- Closes the hatch through which a tow robot's fuses are changed.
- Hatch: 72 mm wide, 110 high, corner radius 8, in a flat, painted 4 mm steel side plate.
- The plate has four M4 threads around it, 56 apart across and 126 apart in height, centred on the hatch.
- Passing trucks scrape this side, so it may stand out 5 mm at most, screw heads included.
- Opened by service staff, indoors. 200 a year.

With only 5 mm to stand out, a flat plate is the simplest answer: 2 mm DC01 plus a 2.2 mm button head makes 4.2 mm. It is laser-cut, tumbled to take the sharpness off its edges, and powder-coated.

The threads lie 8 mm above and below the hatch, so the cover needs its overlap there: at 142 mm high it laps the opening by 16 mm at top and bottom, and puts 8 mm of metal beyond each hole's centre. At the sides no screws need room, and 6 mm of lap is enough, which makes it 84 mm wide. The corners have an 8 mm radius, so nothing catches a sleeve. Holes of 4.5 mm give the screws 0.5 mm of play.

The part in OpenSCAD (millimetres):

```openscad
// Fuse cover.

$fn = 96;

COVER_T = 2;
FUSE_COVER = [84, 142];
FUSE_COVER_SCREWS = [56, 126];
CORNER_R = 8;
CLEAR_4 = 4.5;

// The corners of a rectangle.
module grid(dx, dy) {
    for (x = [-dx / 2, dx / 2], y = [-dy / 2, dy / 2])
        translate([x, y]) children();
}

linear_extrude(COVER_T)
    difference() {
        offset(r = CORNER_R)
            square([FUSE_COVER.x - 2 * CORNER_R, FUSE_COVER.y - 2 * CORNER_R], center = true);
        grid(FUSE_COVER_SCREWS.x, FUSE_COVER_SCREWS.y)
            circle(d = CLEAR_4);
    }
```
